Each front caster of a robotic mower turns on an upright 12 mm stem, and this housing carries the stem's two 6001 bearings (12 × 28 × 8 mm) under the frame. Measured down from the frame's underside, the bearings lie at 4 to 12 mm and 36 to 44 mm, with a 24 mm spacer between their inner rings. Four M5 screws come from above on a 50 mm circle. The stem's 27 mm foot begins at 46 mm, and the fork turns below 68 mm. The tread, 179 mm down and 32 mm off the axis, takes 250 N upward and 80 N sideways. Mud and hosing come from below; 1,600 are needed a year.

Two bearings on one axis, facing mud from below, call for a turned body. 6061-T6 bar is light, holds the seats' tolerance and needs no paint.

A flange 62 mm wide and 6 mm thick bolts under the frame, with four M5 threads in it, so no nuts are needed. Below it the body is 38 mm across, with 5 mm of wall round the bearings.

The seats are 0.01 mm under 28 mm for a press fit. Between them a 25 mm bore leaves shoulders exactly 24 mm apart, the spacer's length, so the bearings are not squeezed against each other. An upward shock pushes the lower bearing onto its shoulder.

The side push gives 80 × 171 / 32 = 428 N at the lower bearing, and the upward shock adds 250 × 32 / 32 = 250 N at right angles. Together they make 495 N, far under its static rating of about 2.4 kN.

The body ends 51 mm down and surrounds the top 5 mm of the stem's foot with a 0.5 mm gap, which keeps most dirt from the bearing's seal.

CAD program (build123d, mm):

```python
"""Swivel housing. z runs up from the ground; the frame's underside, on which the flange bears, is at z = 179."""

import math
from functools import cache
from build123d import *

def polar(radius, degrees):
    return radius * math.cos(math.radians(degrees)), radius * math.sin(math.radians(degrees))


def outline(points):
    """A flat face through corners (u, v) or (u, v, radius)."""
    face = Face(Wire.make_polygon([p[:2] for p in points]))
    for u, v, *radius in points:
        if radius and radius[0]:
            face = face.fillet_2d(radius[0], [min(face.vertices(), key=lambda c: math.hypot(c.X - u, c.Y - v))])
    return face if face.normal_at().Z > 0 else -face


def spun(points):
    """A half section (radius, z), turned about z."""
    return Solid.revolve(Plane.XZ * outline(points), 360, Axis.Z)


def stepped(start, *lands, lead=0.5, bore=False):
    """The corners (radius, z) of lands (diameter, end) that follow one another from start, with a lead-in on every free edge."""
    way, corners = -1 if bore else 1, []
    for k, (d, end) in enumerate(lands):
        for z, into, other in ((start, 1, k - 1), (end, -1, k + 1)):
            step = way * (d - lands[other][0]) / 2 if 0 <= other < len(lands) else 2 * lead
            size = min(lead, step / 2)
            corners += [(d / 2 - way * size, z), (d / 2, z + into * size)][::into] if step > 0 else [(d / 2, z)]
        start = end
    return corners


def turned(outside, inside=None):
    return spun([*outside, *(inside or [(0, outside[0][1]), (0, outside[-1][1])])[::-1]])


def circle_of(count, diameter, first=0):
    return [polar(diameter / 2, first + 360 / count * k) for k in range(count)]


def holes(d, points, z0, z1, plane=Plane.XY):
    """Cuts round holes in the piece being built, from z0 to z1 along the plane's normal."""
    add([plane * Solid.make_cylinder(d / 2, z1 - z0, Plane((u, v, z0))) for u, v in points], mode=Mode.SUBTRACT)


SEAT_FIT = 0.01
BOX_TOP = 185
FRAME_T, DECK_PLATE_TOP = 3, BOX_TOP
DECK_PLATE_Z = DECK_PLATE_TOP - FRAME_T
CASTER_HOLES = circle_of(4, 50, 45)
SWIVEL_Z, SWIVEL_TOP, SWIVEL_BEARINGS, SWIVEL_FLANGE = 128, DECK_PLATE_Z - FRAME_T, (135, 167), 6  # 6001
SWIVEL_OUTSIDE = stepped(SWIVEL_Z, (38, SWIVEL_TOP - SWIVEL_FLANGE), (62, SWIVEL_TOP))
SWIVEL_INSIDE = stepped(SWIVEL_Z, (28 - SEAT_FIT, SWIVEL_BEARINGS[0] + 8), (25, SWIVEL_BEARINGS[1]), (28 - SEAT_FIT, SWIVEL_TOP), bore=True)


@cache
def make_swivel_housing():
    with BuildPart() as part:
        add(turned(SWIVEL_OUTSIDE, SWIVEL_INSIDE))
        holes(5, CASTER_HOLES, SWIVEL_TOP - SWIVEL_FLANGE, SWIVEL_TOP)
    return part.part


result = make_swivel_housing()
```
